Locks a mower's cutting height: turned from outside the housing, it pulls two plastic ears together inside. All positions are along its axis, from the middle of the slit between the ears.

- Ears: outer faces at 7 mm on both sides, with 5.5 mm holes.
- Far ear: holds an M5 nut, 4.7 mm high, against turning.
- Near ear: carries a 1 mm washer, Ø10.
- Housing wall: 8.1 mm bore from 156 to 172 mm. The outside must stay splash-tight, using an O-ring 5.5 x 1.5.
- A round drum passes beside it, leaving 5.5 mm from the axis.
- Worked with a 4 mm hexagon key, up to 2 N m; nothing may stick out of the bore.
- Wet outer end. 3,000 a year.

This is a long bolt with a seal, so it is turned from 8 mm bar. The 303 stainless machines well, and the outer end stays wet.

The 8 mm body runs 164 mm from its shoulder on the washer to the mouth of the bore, where it ends flush. An M5 stud of 22 mm reaches through both ears and 2.3 mm past the nut. At 2 N m it pulls with roughly 2 / (0.2 × 0.005) = 2,000 N, which is 141 MPa in the thread.

The O-ring groove is Ø5.7, leaving 1.2 mm for the 1.5 mm cord, a squeeze of 20 %. It starts 12 mm from the outer end. The key socket, 4 mm deep with 1.5 mm of chip room under it, ends well before that, so the two don't weaken the same section. In the groove, 2 N m makes 55 MPa of shear.

The part in CadQuery (millimetres):

```python
"""Clamp spindle. z = 0 is its shoulder on the washer, 8 mm from the middle of the slit; z runs toward the outer end."""

import math
import cadquery as cq

LEAD_IN = 0.5
CLAMP_SLIT = 3
EAR_T = 5.5
SPINDLE_D = 8
SPINDLE_STUD = 22
SPINDLE_SOCKET = 4
SPINDLE_BOSS_X = 172
SPINDLE_GROOVE = (5.7, 12, 14)  # O-ring 5.5 x 1.5: diameter, and from the spindle's outer end


def tan(angle):
    return math.tan(math.radians(angle))


def spun(*profile):
    """A body of revolution about z from (r, z)."""
    return cq.Workplane("XZ").polyline(profile).close().revolve(360, (0, 0), (0, 1))


def drilled(d, z0, z1):
    """A drilled hole with the cone of a 140 degree drill."""
    return spun((0, z0), (d / 2, z0), (d / 2, z1), (0, z1 + math.copysign(d / 2 * tan(20), z1 - z0)))


CHIP_ROOM = 1.5  # under a broached socket

EAR_X = CLAMP_SLIT / 2 + EAR_T
SPINDLE_L = SPINDLE_BOSS_X - EAR_X - 1  # from its shoulder on the washer to its outer end
SPINDLE_TIP = [(2, -SPINDLE_STUD), (2.5, LEAD_IN - SPINDLE_STUD), (2.5, 0), (SPINDLE_D / 2 - 0.3, 0), (SPINDLE_D / 2, 0.3)]


def hexagon(flats, z0, z1):
    return cq.Workplane("XY", origin=(0, 0, z0)).polygon(6, flats / math.cos(math.pi / 6)).extrude(z1 - z0)


r, (groove_d, near, far) = SPINDLE_D / 2, SPINDLE_GROOVE
groove = [(r, SPINDLE_L - far), (groove_d / 2, SPINDLE_L - far), (groove_d / 2, SPINDLE_L - near), (r, SPINDLE_L - near)]
spindle = spun((0, -SPINDLE_STUD), *SPINDLE_TIP, *groove, (r, SPINDLE_L - LEAD_IN), (r - LEAD_IN, SPINDLE_L), (0, SPINDLE_L))

socket_floor = SPINDLE_L - SPINDLE_SOCKET
socket = hexagon(SPINDLE_SOCKET, socket_floor, SPINDLE_L)
pilot = drilled(SPINDLE_SOCKET, SPINDLE_L, socket_floor - CHIP_ROOM)

result = cq.Workplane(obj=spindle.val().cut(socket.val(), pilot.val()).clean())
```
